Where the lead leaves a hobby servo, this part closes the opening, takes the pull and stops the wires from kinking at the edge. The lead is flat: three joined wires of 1.3 mm, 3.9 × 1.3 mm in all. The case wall is 1.1 mm thick and has a notch 5.6 mm wide and 3 mm high, open at the top until the other half of the case is screwed down on it.

The lead is threaded through before it is soldered. A 15 N pull must not reach the solder joints inside. Outside, the part may stand out 7 mm at most, and it must give way when the servo is tilted into its panel. Dry use, up to 65 °C. Yearly need: 300,000.

Soft TPE can seal, grip and bend in one moulded piece. The neck is 5.9 × 3.3 mm, 0.3 mm over the notch each way, so closing the case squeezes it onto the lead. The way for the wires is 3.75 × 1.15 mm, 0.15 mm tight along the whole length.

Flanges of 7 × 3.8 mm stand on both sides of the wall. The inner one, 1 mm thick, laps 0.7 mm past the notch at each side, and holds the boot when the lead is pulled. Whether the wires slip inside it at 15 N has to be tested.

Outside, the nose tapers from 6.2 × 3.4 to 4.8 × 2.3 mm and ends 5.7 mm from the wall. It gets softer toward its tip and spreads the lead's bend. The mould parts along the plane of the wires, and a side core forms their way.

The part in build123d (millimetres):

```python
"""Boot. Z runs out of the case from the face of its wall."""

from build123d import *

WALL = 1.1
BOOT_FLANGE, BOOT_ROOT, BOOT_TIP = (7, 3.8), (6.2, 3.4), (4.8, 2.3)
BOOT_FLANGE_T, BOOT_L, BOOT_FLANGE_R, BOOT_NOSE_R, BOOT_EDGE_R = 1.5, 5.7, 0.4, 0.3, 0.15
BOOT_NOTCH, BOOT_SQUEEZE, BOOT_GRIP, BOOT_KEEPER_T = (5.6, 3), 0.3, 0.15, 1
WIRE_D = 1.3
HANGING = (Align.CENTER, Align.CENTER, Align.MAX)


def level(z):
    return Plane.XY.offset(z)


def boot_bore():
    """The way for the three wires, a little tight on them, so that the boot grips all along"""
    with BuildPart() as tool:
        with BuildSketch(level(-WALL - BOOT_KEEPER_T)):
            SlotOverall(3 * WIRE_D - BOOT_GRIP, WIRE_D - BOOT_GRIP)
        extrude(amount=WALL + BOOT_KEEPER_T + BOOT_L)
    return tool.part


with BuildPart() as boot:
    with BuildSketch():
        RectangleRounded(*BOOT_FLANGE, BOOT_FLANGE_R)
    extrude(amount=BOOT_FLANGE_T)
    fillet(boot.edges().group_by(Axis.Z)[-1], BOOT_EDGE_R)
    for z, size in ((BOOT_FLANGE_T, BOOT_ROOT), (BOOT_L, BOOT_TIP)):
        with BuildSketch(level(z)):
            RectangleRounded(*size, BOOT_NOSE_R)
    loft(ruled=True)
    fillet(boot.edges().group_by(Axis.Z)[-1], BOOT_EDGE_R)
    # Neck, which the case screws squeeze onto the lead, and the flange that keeps it in its notch
    Box(*(size + BOOT_SQUEEZE for size in BOOT_NOTCH), WALL, align=HANGING)
    with BuildSketch(level(-WALL)):
        RectangleRounded(*BOOT_FLANGE, BOOT_FLANGE_R)
    extrude(amount=-BOOT_KEEPER_T)
    add(boot_bore(), mode=Mode.SUBTRACT)

result = boot.part
```
